- Guides the straight run of a duplex track chain between its two sprockets, on a crawler that works in oily sludge. The same part serves above and below, on either track.
- Datum: the line through both sprocket axles, x from the drive axle.
- Chain: pins 54.85 from the line; rollers 12.07 across, in two rows 9.73 either side of the middle; 11.68 free between the link plates.
- Frame plates: 48 apart. Between them stand 14 mm round spacers, 21 from the line, at x 73, 167, 314 and 406.
- The outer plate has a 27 x 11 drain slot at x 240.5, 12 below the line.
- A second rail sits mirrored beyond the line.
- Load: the lower rail rests on the chain with half the crawler's 80 kg, about 0.4 kN; speed 15 m/min.
- 160 a year.

The rollers need a smooth, oil-proof track that tolerates grit without grease, so I use HDPE. At 160 a year, 50 m in all, a die for this section does not pay, and a sawn profile would still lack the ramps, holes and threads, so I have each rail milled from 50 mm plate.

Two ribs 10.5 wide fit between the link plates with 0.6 mm each side, and stand 0.1 mm off the rollers. They are 12 high, which keeps the plates' edges clear of the body. The body is 47.8 wide, so the frame plates hold it sideways.

The outer spacers leave 319 mm between them, and I take 310. The two middle ones pass through 14.25 mm holes and carry the rail without screws of its own. A ramp at each end, 15 long and 3 deep, leads the rollers on.

Near the middle, an M6 thread takes a screw whose head sits in the plate's drain slot and backs the lower rail between its spacers. I tap both sides, so one part fits both tracks.

CAD program (FreeCAD, mm):

```python
"""Rail, drawn as the lower one, ribs down. z is measured from the line through the axles, x from the rail's middle, which lies 240.5 ahead of the drive axle."""

import math
import FreeCAD as App
import Part
from FreeCAD import Vector

PITCH = {3: 0.5, 4: 0.7, 5: 0.8, 6: 1, 8: 1.25, 10: 1.5, 12: 1.75}
CORE = {3: 2.5, 4: 3.3, 5: 4.2, 6: 5, 8: 6.8}
TRACK_CHAIN = dict(pitch=19.05, roller=12.07, inside=11.68, over=15.62, pin=5.72, pin_l=42.16, high=16.13, waist=12.9, rows=(-9.73, 9.73), plate=1.8)
TRACK_TEETH = 18
TRACK_R = TRACK_CHAIN["pitch"] / 2 / math.sin(math.pi / TRACK_TEETH)
INNER_Y = 100
INNER_T = 6
OUTER_Y = 154
SPACER_RISE = 21
SPACER_L = OUTER_Y - INNER_Y - INNER_T
HANGER_X = (167, 314)
RAIL_X, RAIL_L, RAIL_BACK, RAIL_RIB, RAIL_HOLE = sum(HANGER_X) / 2, 310, 16, (10.5, 12), 14.25
RAIL_RAMP = (15, 3)  # leads the rollers on
DRAIN_SLOT, RAIL_PEG_X, RAIL_THREAD = (27, 11, -12), 248, 14  # length, width, height from the axle; a screw's head in it backs the middle of the lower rail


def prism(points, along):
    """A closed polygon, extruded."""
    return Part.Face(Part.makePolygon(points + points[:1])).extrude(along)


def tapped(d, depth, start, inward):
    """A blind metric thread, with its drilled run-out."""
    thread = Part.makeCylinder(d / 2, depth, start, inward)
    core = Part.makeCylinder(CORE[d] / 2, depth + 2.5 * PITCH[d], start, inward)
    return thread.fuse(core)


def rail_outline():
    """Across the rail, y from the axles' height: its two ribs carry the rollers."""
    run, (wide, high) = TRACK_CHAIN["roller"] / 2 + 0.1 - TRACK_R, RAIL_RIB
    ribs = [p for x in TRACK_CHAIN["rows"] for p in ((x - wide / 2, run + high), (x - wide / 2, run), (x + wide / 2, run), (x + wide / 2, run + high))]
    half = SPACER_L / 2 - 0.1
    return [(-half, run + high), *ribs, (half, run + high), (half, RAIL_BACK - SPACER_RISE), (-half, RAIL_BACK - SPACER_RISE)]


def rail_ramp(k):
    """x and z of both ends of the ramp at the rail's rear (-1) or front (1)."""
    run = min(z for _, z in rail_outline())
    return (k * (RAIL_L / 2 - RAIL_RAMP[0]), run), (k * RAIL_L / 2, run + RAIL_RAMP[1])


def rail_pegs():
    """A thread in each side, as the rail fits either track."""
    half = rail_outline()[-2][0]
    return [(Vector(RAIL_PEG_X - RAIL_X, k * half, DRAIN_SLOT[2]), Vector(0, -k, 0)) for k in (-1, 1)]


def make_rail():
    rail = prism([Vector(-RAIL_L / 2, y, z) for y, z in rail_outline()], Vector(RAIL_L, 0, 0))
    cuts = []
    for k in (-1, 1):
        start, end = rail_ramp(k)
        corners = [Vector(x, -SPACER_L / 2, z) for x, z in (start, end, (end[0], start[1]))]
        cuts.append(prism(corners, Vector(0, SPACER_L, 0)))
    for x in HANGER_X:
        cuts.append(Part.makeCylinder(RAIL_HOLE / 2, SPACER_L, Vector(x - RAIL_X, -SPACER_L / 2, -SPACER_RISE), Vector(0, 1, 0)))
    for start, inward in rail_pegs():
        cuts.append(tapped(6, RAIL_THREAD, start, inward))
    return rail.cut(cuts)


result = make_rail()
Part.show(result)
```
